Twelve punch carriers, 33 mm across, slide upright on a 133 mm radius in this hand-turned carrier of a punch press, which turns on a fixed 40 mm stud in a dusty shop; 200 are needed a year. With heights from its underside, where a stripper ring of 210 mm bore is screwed on, a thrust washer supports it at −12 mm, a tapered plunger locks each station at 22 mm through a hardened 15 mm bush in the rim, and at that height a 12 mm wedge, 30 mm long with a 46 mm spring behind it, presses outward on each carrier; the 42 mm ram comes down to 37.4 mm over the working station, a chain sprocket of 54 mm bore runs at 74 mm, the frame begins at 83 mm, and the plunger's guide 172 mm from the axis. Stripping lifts one station with 12 kN, which puts 1,596 N m on the stud.

The part is a disc full of guides with a long hub, so I sand cast it in GJL-300, on which oiled steel slides well. Carrier bores and rim sockets are cut in one set-up from the stud's bore, because their positions line up punch and die.

The stripping moment tries to tilt the hub. Its bore bears over about 93 mm, so the peak pressure is 6 × 1,596,000 / (40 × 93²) = 28 MPa.

The disc is 320 mm across, which leaves 12 mm to the plunger's guide, and 42 mm thick. The ram's foot dips 4.6 mm below its top, so a groove 5 mm deep and 45 mm wide runs right round. It clears the ram at any angle and leads oil to the carriers.

Bush, wedge and spring share one radial line at each station. Their bores step down from 15 to 12 to 9 mm, so all are drilled from the rim.

The model, in FreeCAD:

```python
"""Upper turret."""

import math

import FreeCAD as App
import Part
from FreeCAD import Vector

STATION_R = 133
STATIONS = 12
STUD_BOSS_D = 80
UPPER_PAD_Z = 945
OILER_D = 6
OIL_HOLE = 3
END_PLAY = 0.2
UPPER_D, UPPER_Z0, UPPER_Z1, UPPER_SOCKET_Z = 320, 862, 904, 884
HUB_D, HUB_Z = 105, 926
SOCKET_BUSH_D = 15
SOCKET_DEPTH = 9.5
NOTCH_ANGLE = 75
RING_BORE = 210
TRACK_W = 45
TRACK_DEPTH = 5
HUB_UNDER = 12
SPIGOT_H = 3
RING_SCREW_R = 140
RING_SCREW = (10, 21)
SPROCKET_SCREW = (6, 16)
STUD_D = 40
HUB_OILER_Z = 915
SPROCKET_SEAT_D, SPROCKET_PILOT, PILOT_PLAY, SPROCKET_CIRCLE = 84, 54, 0.15, 70
CARRIER_D = 33
RAMP_DEPTH = 11.5
WEDGE_D = 12
WEDGE_L = 30
WEDGE_SPARE = 0.5
WEDGE_SCREW = (5, 8)
WEDGE_SCREW_Z = 21
WEDGE_SLOT_W = 10
WEDGE_SLOT_R = 4.5
WEDGE_SLOT_DEPTH = 18
WEDGE_SPRING, WEDGE_SPRING_HOLE = {"wire": 1.3, "outer": 8.4, "active_coils": 22, "free_length": 60, "fitted_length": 46}, 9  # it passes through a socket bush
WEDGE_TIP_R, WEDGE_TRAVEL = STATION_R - CARRIER_D / 2 + RAMP_DEPTH, RAMP_DEPTH + WEDGE_SPARE
WEDGE_STOP_R, WEDGE_FLOOR_R = [WEDGE_TIP_R - WEDGE_L - room for room in (WEDGE_TRAVEL, WEDGE_SPRING["fitted_length"])]
UPPER_CHAIN_Z = 936
SPROCKET_T = 4.5
CAP_HEAD = {5: (8.5, 4), 6: (10, 5), 8: (13, 6), 10: (16, 8), 12: (18, 10)}
Y, Z = Vector(0, 1, 0), Vector(0, 0, 1)


def polar(r, angle, z=0):
    a = math.radians(angle)
    return Vector(r * math.cos(a), r * math.sin(a), z)


def half_section(*points):
    """The outline (r, z) of a piece that is turned about Z."""
    corners = [Vector(r, 0, z) for r, z in points]
    return Part.Face(Part.makePolygon(corners + corners[:1]))


def drill(at, along, d, depth):
    return Part.makeCylinder(d / 2, depth, at, along)


def rim_sockets(d, z):
    # each starts 1 mm outside the rim
    return [drill(polar(d / 2 + 1, a, z), -polar(1, a), SOCKET_BUSH_D, SOCKET_DEPTH + 1) for a in STATION_ANGLES]


STATION_ANGLES = [360 / STATIONS * k for k in range(STATIONS)]
SPROCKET_HOLES = [45 + 90 * k for k in range(4)]
RING_HOLES = [NOTCH_ANGLE + 90 * k for k in range(4)]
UPPER_SPROCKET_Z = UPPER_CHAIN_Z - SPROCKET_T / 2


def upper_turret_section():
    """Its outside (r, z), from the lower end of the hub to the upper."""
    r, pilot, spigot = UPPER_D / 2, (SPROCKET_PILOT - PILOT_PLAY) / 2, (RING_BORE - 0.1) / 2
    top, hub, seat, end = [z - UPPER_Z0 for z in (UPPER_Z1, HUB_Z, UPPER_SPROCKET_Z, UPPER_PAD_Z - END_PLAY)]
    return [(STUD_BOSS_D / 2, -HUB_UNDER), (STUD_BOSS_D / 2, -SPIGOT_H), (spigot, -SPIGOT_H), (spigot, 0), (r - 1, 0), (r, 1), (r, top - 1), (r - 1, top),
            (HUB_D / 2, top), (HUB_D / 2, hub - 1), (HUB_D / 2 - 1, hub), (SPROCKET_SEAT_D / 2, hub), (SPROCKET_SEAT_D / 2, seat),
            (pilot, seat), (pilot, end - 0.5), (pilot - 0.5, end)]


def upper_turret_bore():
    r, end = STUD_D / 2, UPPER_PAD_Z - END_PLAY - UPPER_Z0
    return [(r + 1, end), (r, end - 1), (r, 1 - HUB_UNDER), (r + 1, -HUB_UNDER)]


def ram_track():
    """The groove (r, z) that keeps the ram's foot off the turret at any angle, and leads oil to carriers and wedges."""
    top = UPPER_Z1 - UPPER_Z0
    return [(STATION_R + side * TRACK_W / 2, top + way * TRACK_DEPTH) for side, way in ((-1, -1), (1, -1), (1, 1), (-1, 1))]


def wedge_slot():
    """The radii at which the slot for a wedge's screw begins and ends."""
    screw, head = WEDGE_TIP_R - WEDGE_SCREW_Z, CAP_HEAD[WEDGE_SCREW[0]][0] / 2
    return screw - head - WEDGE_TRAVEL, screw + head + WEDGE_SPARE


inner, outer = wedge_slot()
sockets, top, oiler, seat = [z - UPPER_Z0 for z in (UPPER_SOCKET_Z, UPPER_Z1, HUB_OILER_Z, UPPER_SPROCKET_Z)]

turret = half_section(*upper_turret_section(), *upper_turret_bore()).revolve(Vector(), Z, 360)
turret = turret.cut(half_section(*ram_track()).revolve(Vector(), Z, 360))
turret = turret.cut(rim_sockets(UPPER_D, sockets))
turret = turret.cut([drill(polar(STATION_R, a), Z, CARRIER_D, top) for a in STATION_ANGLES])
turret = turret.cut([drill(polar(WEDGE_STOP_R, a, sockets), polar(1, a), WEDGE_D, UPPER_D / 2 - WEDGE_STOP_R)
                     for a in STATION_ANGLES])
turret = turret.cut([drill(polar(WEDGE_FLOOR_R, a, sockets), polar(1, a), WEDGE_SPRING_HOLE, WEDGE_STOP_R - WEDGE_FLOOR_R)
                     for a in STATION_ANGLES])

slot = Part.makeBox(outer - inner, WEDGE_SLOT_W, WEDGE_SLOT_DEPTH, Vector(inner, -WEDGE_SLOT_W / 2, top - WEDGE_SLOT_DEPTH))
slot = slot.makeFillet(WEDGE_SLOT_R, [e for e in slot.Edges if e.BoundBox.ZLength > 1])
turret = turret.cut([slot.rotated(Vector(), Z, a) for a in STATION_ANGLES])

turret = turret.cut([drill(polar(SPROCKET_CIRCLE / 2, a, seat), -Z, *SPROCKET_SCREW) for a in SPROCKET_HOLES])
turret = turret.cut([drill(polar(RING_SCREW_R, a), Z, *RING_SCREW) for a in RING_HOLES])
turret = turret.cut(drill(Vector(0, HUB_D / 2 + 1, oiler), -Y, OILER_D, OILER_D + 3))
turret = turret.cut(drill(Vector(0, HUB_D / 2, oiler), -Y, OIL_HOLE + 1, HUB_D / 2))

result = turret.removeSplitter()
Part.show(result)
```
